This part carries a small motor on its gearhead, holds bearings and core, and conducts 9 W to the mount. Sizes in mm, heights rearward from the mounting face.

- Gearhead: 42 face, 16 recess for a 1.5 spigot, six M3 on a 22 circle, entering up to 4.5.
- Bearings, 13 × 4: front at −1.1 to 2.9, sliding, with a 12.4 spring behind it to 7.9; rear at 13 to 17, held both ways, with a 1 mm snap ring (groove 13.4).
- Core: bore 15, from 8.35 to 16.05; air gap 0.28.
- Insulating ring: bore 16.3, from 6.35 to the core.
- Circuit board: at 4.2 to 5; six fingers 5.8 wide reach in to radius 8.4 between the screws, their pins down to 3.7.
- Plastic carrier: lies at 2.5, bore 27.2; peg 1.9 × 0.9 at radius 16.5, in line with a screw.
- Rotor back: from 19.8.

Bearing loads: front 35 N; rear 10 N, and 50 N rearward. Indoors, dry. 3,000 a year.

Heat and alignment decide this part. Aluminium 6061-T6 conducts well and cuts cleanly, and one piece from the core's seat to the mounting face leaves no joint between them. It is turned from bar, with both bearing seats and the core's seat in one chucking, because their errors come straight out of the 0.28 air gap. The front seat opens away from the other two, so it is back-bored through the 10.5 throat, by a tool that reaches 20.4 in from the rear and cuts 1.26 outside the throat's wall.

The tube is 14.95 across, leaving a bond line in the core's 15 bore. Its wall is 0.975 at the rear seat and 0.775 at the snap ring groove, enough for 10 N across and 50 N on the snap ring. A 16 mm shoulder stops the core at 8.35. The front seat is 13.01, so the outer ring slides; the rear one is 13.

A 27 mm boss, up to 6.1, gives the threads their depth. They are drilled blind to 5.3 with a flat-bottomed drill, leaving 0.8 of metal behind a screw; a common 118° point would run on by 0.75 and leave 0.05. Six milled pockets, 6.4 wide with their floor at 3, admit the board's fingers and clear its pins by 0.7. They leave 0.8 of metal beside each thread.

CAD program (build123d, mm):

```python
"""Flange."""

import math
from build123d import *

EDGE = 0.2  # broken edge
LEAD_IN = 0.3  # chamfer at the mouth of a fit
FLANGE_D = 42
FLANGE_T = 2.5
PILOT_D = 16  # centres the motor in a 42 mm gearhead or a plate
PILOT_H = 1.5
RELIEF_W = 1
RELIEF_DEPTH = 0.2
BOLT_CIRCLE = 22
BOLTS = 6
BOLT_D = 3  # M3
BOLT_PITCH = 0.5
BOLT_SINK_D = 3.3
BOLT_DEPTH = 4.5  # full thread
BOLT_DRILLED = 5.3  # blind, so that no screw of the host reaches the board or the winding
BOSS_D = 27  # holds the threads, centres the carrier and spreads the winding's heat
BOSS_TOP = 6.1
POCKET_W = 6.4  # between two threads, for a finger of the board
POCKET_FROM = 8.1
POCKET_FLOOR = 3
POCKET_R = 2.6
LOBE_R = 0.8
SHOULDER_D = 16  # the core stops on it
TUBE_END = 18.9
TUBE_BORE = 10.5
UNDERCUT_W = 0.5
UNDERCUT_DEPTH = 0.15
PEG_AT = 16.5
PEG_HOLE_D = 2
PEG_HOLE_DEPTH = 1.5
BEARING_D = 13
BEARING_W = 4
FRONT_BEARING_Z = -PILOT_H + 0.4
FRONT_BEARING_END = FRONT_BEARING_Z + BEARING_W
FRONT_SEAT_D = BEARING_D + 0.01  # the outer ring slides in it, cold or hot
REAR_BEARING_Z = 13  # it locates the rotor both ways
REAR_BEARING_END = REAR_BEARING_Z + BEARING_W
SNAP_GROOVE_D = 13.4
SNAP_GROOVE_W = 1.1
SPRING_FITTED = 5
SPRING_END = FRONT_BEARING_END + SPRING_FITTED
CORE_BORE = 15
TUBE_D = CORE_BORE - 0.05  # bond line
CORE_Z = 8.35  # keeps the coils clear of the boss and the Hall latches
FINGER_ANGLES = [(k + 0.5) * 360 / BOLTS for k in range(BOLTS)]  # halfway between the mounting threads


def boss_outline(play):
    """The boss's six lobes, one round each thread, grown by play."""
    with BuildSketch(mode=Mode.PRIVATE) as outline:
        Circle(BOSS_D / 2 + play)
        with PolarLocations(POCKET_FROM + play, BOLTS, start_angle=FINGER_ANGLES[0]):
            RectangleRounded(BOSS_D / 2, POCKET_W - 2 * play, POCKET_R - play, align=(Align.MIN, Align.CENTER), mode=Mode.SUBTRACT)
        fillet([v for v in outline.vertices() if math.hypot(v.X, v.Y) > BOSS_D / 2 + play - 1e-6], LOBE_R + play)
    return outline.sketch


front_seat, rear_seat, groove, tube = FRONT_SEAT_D / 2, BEARING_D / 2, SNAP_GROOVE_D / 2, TUBE_D / 2
groove_end = REAR_BEARING_END + SNAP_GROOVE_W
with BuildPart() as flange:
    with BuildSketch(Plane.XZ):
        with BuildLine():
            Polyline(
                (front_seat + LEAD_IN, -PILOT_H), (PILOT_D / 2 - EDGE, -PILOT_H), (PILOT_D / 2, -PILOT_H + EDGE),
                (PILOT_D / 2, RELIEF_DEPTH), (PILOT_D / 2 + RELIEF_W, RELIEF_DEPTH), (PILOT_D / 2 + RELIEF_W, 0),
                (FLANGE_D / 2 - EDGE, 0), (FLANGE_D / 2, EDGE), (FLANGE_D / 2, FLANGE_T - EDGE), (FLANGE_D / 2 - EDGE, FLANGE_T),
                (BOSS_D / 2, FLANGE_T), (BOSS_D / 2, BOSS_TOP - LEAD_IN), (BOSS_D / 2 - LEAD_IN, BOSS_TOP),
                (SHOULDER_D / 2, BOSS_TOP), (SHOULDER_D / 2, CORE_Z),
                (tube - UNDERCUT_DEPTH, CORE_Z), (tube - UNDERCUT_DEPTH, CORE_Z + UNDERCUT_W), (tube, CORE_Z + UNDERCUT_W),
                (tube, TUBE_END - LEAD_IN), (tube - LEAD_IN, TUBE_END), (rear_seat + LEAD_IN, TUBE_END), (rear_seat, TUBE_END - LEAD_IN),
                (rear_seat, groove_end), (groove, groove_end), (groove, REAR_BEARING_END), (rear_seat, REAR_BEARING_END),
                (rear_seat, REAR_BEARING_Z), (TUBE_BORE / 2, REAR_BEARING_Z),
                (TUBE_BORE / 2, SPRING_END), (front_seat, SPRING_END), (front_seat, -PILOT_H + LEAD_IN),
                close=True)
        make_face()
    revolve(axis=Axis.Z)
    with Locations(Plane(origin=(0, 0, 0), x_dir=(1, 0, 0), z_dir=(0, 0, -1))):
        with PolarLocations(BOLT_CIRCLE / 2, BOLTS):
            CounterSinkHole(BOLT_D / 2, BOLT_SINK_D / 2, depth=BOLT_DEPTH, counter_sink_angle=90)
    with BuildSketch():
        with PolarLocations(BOLT_CIRCLE / 2, BOLTS):
            Circle((BOLT_D - BOLT_PITCH) / 2)
    extrude(amount=BOLT_DRILLED, mode=Mode.SUBTRACT)
    with BuildSketch(Plane.XY.offset(POCKET_FLOOR)):
        Circle(FLANGE_D / 2)
        add(boss_outline(0), mode=Mode.SUBTRACT)
    extrude(amount=BOSS_TOP - POCKET_FLOOR, mode=Mode.SUBTRACT)
    with BuildSketch(Plane.XY.offset(FLANGE_T)):
        with Locations((PEG_AT, 0)):
            Circle(PEG_HOLE_D / 2)
    extrude(amount=-PEG_HOLE_DEPTH, mode=Mode.SUBTRACT)

result = flange.part
```
